Please design the mount for a small servo motor inside a robot's elbow. The motor drives a belt down to a hollow shaft, and the mount must let a fitter tighten that belt by moving the motor about 1 mm either way, then hold it there.

Origin is the motor's axis at its mounting face. The motor is 40 mm square and lies behind the face; it has a 30 mm pilot and four M3 on 46 mm. Its pulley starts 4.4 mm in front. Two machined ledges lie 23.1 mm below the axis, each 10 mm wide and 20 long, starting at the face and running back. Each has an M4 thread 27.5 mm aside and 12 mm back.

The driven shaft's axis is 31.1 mm below. Cables come out of it through a tube 19 mm across, which ends 4 mm in front of the face, and pass on under the motor. The belt's working pull reaches 75 N. The motor runs warm in a closed housing. Volume is 400 a year.

The belt pulls the motor straight down towards the ledges, so the mount stands on two feet and is lifted to tighten it. An M3 jack screw in each foot does the lifting. Shims then fill the gap, nominally 1.5 mm, and an M4 clamps each foot down on them.

I mill it from 6061 plate. Aluminium leads the motor's heat into the housing, and 400 a year doesn't justify a casting pattern for so small a piece.

The front plate is 4 mm thick, 0.4 mm clear of the pulley, with a 30 mm bore for the pilot and four M3 threads. The feet are 11 mm wide, 8 high and run 20 mm back. They start 21.5 mm from the axis, 1.5 mm clear of the motor's sides. Between them the plate arches up to 19.5 mm below the axis, about 2 mm higher than the top of the cable tube, so the cables pass freely.

CAD program (OpenSCAD, mm):

```openscad
/*
J4 bracket, drawn about the motor's axis with the mounting face at z = 0: +z points to the pulley, -y down to the ledges.

J4_MOTOR_X, BRACKET_Z, BRACKET_SCREW and BRACKET_JACK are places in the elbow, with x forward along the driven shaft's axis and z up from it; the motor's face is at x = 120.
*/

$fn = 96;
eps = 0.01;

CLEARANCE_M4 = 4.5;
TAPPED_M3 = 3;

// AC servo with brake and encoder; the flange's face is z = 0, the shaft points to +z.
MOTOR_PILOT = 30;
MOTOR_PCD = 46;

// HTD stage.
BELT_PITCH = 3;
BELT_DRIVER = 24;
BELT_DRIVEN = 34;
BELT_LENGTH = 150;

J4_MOTOR_X = 120;
SHIM = 1.5;  // two jack screws lift the J4 motor until its belt is tight, and shims of 0.5 to 2.5 fill the gap
BRACKET_Z = 8;
BRACKET_SCREW = [108, 27.5];
BRACKET_JACK = 117.5;

// feet from, to, their length, plate; it leads the motor's heat into the casting
near = 21.5;
far = 32.5;
length = 20;
plate = 4;
BRACKET_FOOT = 8;
BRACKET_ARCH = 19.5;

function pitch_d(teeth) = teeth * BELT_PITCH / PI;

// Distance between the two pulleys of a belt.
function centres() =
    let (straight = BELT_LENGTH - BELT_PITCH * (BELT_DRIVER + BELT_DRIVEN) / 2,
         step = pitch_d(BELT_DRIVEN - BELT_DRIVER))
    round(100 * (straight + sqrt(straight^2 - 2 * step^2)) / 4) / 100;

// Direction of the normal to the tangent that joins circles a and b.
function normal(a, b) =
    let (d = [b[0] - a[0], b[1] - a[1]])
    atan2(d[1], d[0]) - acos((a[2] - b[2]) / norm(d));

// Circles (u, v, r) joined by their tangents, anticlockwise; a negative radius is a hollow.
module outline(circles) {
    n = len(circles);
    polygon([
        for (i = [0:n - 1])
            let (c = circles[i],
                 start = normal(circles[(i + n - 1) % n], c),
                 end = normal(c, circles[(i + 1) % n]),
                 sweep = (end - start + 900) % 360 - 180,
                 steps = max(1, ceil(abs(sweep) * $fn / 360)))
            for (k = [0:steps])
                let (t = start + sweep * k / steps)
                [c[0] + c[2] * cos(t), c[1] + c[2] * sin(t)]
    ]);
}

BRACKET_SOLE = BRACKET_Z + SHIM - centres();
BRACKET_SIDE = [
    [near + 1, BRACKET_SOLE + 1, 1],
    [far - 1, BRACKET_SOLE + 1, 1],
    [far - 4, -6, 4],
    [16, 16, 3.5]
];
BRACKET_OUTLINE = concat(
    [[0, -BRACKET_ARCH - 30, -30]],  // it arches over the cable sleeve
    BRACKET_SIDE,
    [for (i = [len(BRACKET_SIDE) - 1:-1:0]) let (c = BRACKET_SIDE[i]) [-c[0], c[1], c[2]]]
);

// A pair of holes up through the feet, at height z.
module foot_holes(d, z) {
    for (side = [-1, 1])
        translate([side * BRACKET_SCREW[1], BRACKET_SOLE - eps, z])
            rotate([-90, 0, 0])
                cylinder(d = d, h = BRACKET_FOOT + 2 * eps);
}

module bracket() {
    difference() {
        translate([0, 0, -length])
            linear_extrude(length + plate)
                outline(BRACKET_OUTLINE);

        // between the feet
        translate([-near, BRACKET_SOLE - 1, -length - 1])
            cube([2 * near, 50, length + 1]);
        // above the feet
        translate([-far - 1, BRACKET_SOLE + BRACKET_FOOT, -length - 1])
            cube([2 * far + 2, 50, length + 1]);

        // motor's pilot and screws
        translate([0, 0, -0.5])
            cylinder(d = MOTOR_PILOT, h = plate + 1);
        for (a = [45:90:315])
            rotate([0, 0, a])
                translate([MOTOR_PCD / 2, 0, -1])
                    cylinder(d = TAPPED_M3, h = plate + 2);

        // clamping screws and jack screws
        foot_holes(CLEARANCE_M4, BRACKET_SCREW[0] - J4_MOTOR_X);
        foot_holes(TAPPED_M3, BRACKET_JACK - J4_MOTOR_X);
    }
}

bracket();
```
